Each frame bearing of a jaw crusher needs a seal on its inboard side that rock dust cannot wear out. The ring turns with the shaft at 331 rpm and also spaces the bearing from the parts inboard of it. Positions run outward from the ring's inboard end.
- Shaft neck: 145 mm; key 12 mm wide, standing 3 mm proud, from 7 to 39 mm.
- Inboard neighbour at 0: a flat ring of 180 mm bore and 290 mm outside, 12 mm off the shaft's axis. It turns with the shaft, and its bore must be covered all round.
- Bearing's inner ring at 44 mm: face 188 mm across.
- Housing, split at axis height: begins at 8 mm, 183 mm bore, with two grooves of 207 mm diameter, from 13 to 22 and 27 to 36 mm.
- The two bearings are 1256 mm apart. One of them has 3 mm of room each way, to slide as the shaft warms.
- Spent grease leaves through this seal.
- 80 a year, for outdoor use.

A lip seal would rub and wear in rock dust, so this ring seals by narrow gaps full of grease. It is turned from C45 hollow bar, with bore, fin tops and bearing face cut in one chucking so that they run true to each other.

Two fins, 204 mm across and 3 mm thick, run in the housing's grooves. They leave 1.5 mm radially and 3 mm on each side, as much as the bearing's room. A shaft 50 K warmer than the frame grows 1256 × 0.000012 × 50 = 0.75 mm between the bearings, so the fins stay clear. The 180 mm body also clears the bore by 1.5 mm. Dust has to climb over both fins, against the grease coming out.

The inboard flange is 230 mm across because its neighbour sits off centre. That ring's bore reaches 90 + 12 = 102 mm from the shaft's axis. The 90 mm radius of the body would leave part of it open; the flange covers it with 13 mm to spare. At 5 mm thick, it stays 3 mm from the housing.

The 44 mm length fills the space to the bearing. A through keyway makes the ring turn with the shaft.

The model, in build123d:

```python
"""Frame labyrinth ring. The model's z runs outward from its inboard end; the constants named X count from the middle of the machine."""

from build123d import *

THROW = 12
HOUSING_X = (538, 722)
FLOAT = 3  # one bearing locates the shaft; the other bearing and the fins have so much room each way
NECK_D = 145
FRAME_RING_X = 530
FRAME_BEARING_X = 574
JAW_RING_D = 206  # the inboard neighbour's body, behind its 290 mm rim
FRAME_RING_D = 180
FIN_XS, FIN, FIN_D = (546, 560), 3, 204  # the frame ring's fins, which run in grooves of the split housing
RING_KEY = (12, 8, 32)
RING_KEY_DEPTHS = (5, 3.3)


def block(xs, ys, zs, radius=0):
    """A box between pairs of coordinates, with all edges rounded if a radius is given."""
    with BuildPart() as box:
        with Locations((sum(xs) / 2, sum(ys) / 2, sum(zs) / 2)):
            Box(*(abs(b - a) for a, b in (xs, ys, zs)))
        if radius:
            fillet(box.edges(), radius)
    return box.part


def turned(outline):
    """An outline of (radius, z), revolved about z."""
    with BuildPart() as body:
        with BuildSketch(Plane.XZ):
            Polygon(*outline, align=None)
        revolve(axis=Axis.Z)
    return body.part


def groove(radii, zs):
    """The outline of a square groove."""
    return [(radii[0], zs[0]), (radii[1], zs[0]), (radii[1], zs[1]), (radii[0], zs[1])]


def ring(outside, inside, grooves=()):
    """Revolved between two outlines that both rise in z, less its grooves."""
    with BuildPart() as body:
        add(turned(outside + inside[::-1]))
        for outline in grooves:
            add(turned(outline), mode=Mode.SUBTRACT)
    return body.part


def frame_ring_section():
    """z = 0 bears on the inboard neighbour, the other end on the frame bearing's inner ring; the grooves part flange and fins."""
    length, bore, body, rim = FRAME_BEARING_X - FRAME_RING_X, NECK_D / 2, FRAME_RING_D / 2, JAW_RING_D / 2 + THROW
    flanks = [HOUSING_X[0] - FRAME_RING_X - FLOAT, *[x - FRAME_RING_X + side for x in FIN_XS for side in (0, FIN)]]
    outside = [(rim, 0), (rim, flanks[0]), (FIN_D / 2, flanks[0]), (FIN_D / 2, flanks[-1]), (body, flanks[-1]), (body, length)]
    return outside, [(bore + 1, 0), (bore, 1), (bore, length)], [groove((body, FIN_D / 2 + 1), zs) for zs in zip(flanks[::2], flanks[1::2])]


with BuildPart() as seal:
    add(ring(*frame_ring_section()))
    add(block((0, NECK_D / 2 + RING_KEY_DEPTHS[1]), (-RING_KEY[0] / 2, RING_KEY[0] / 2), (0, FRAME_BEARING_X - FRAME_RING_X)), mode=Mode.SUBTRACT)

result = seal.part
```
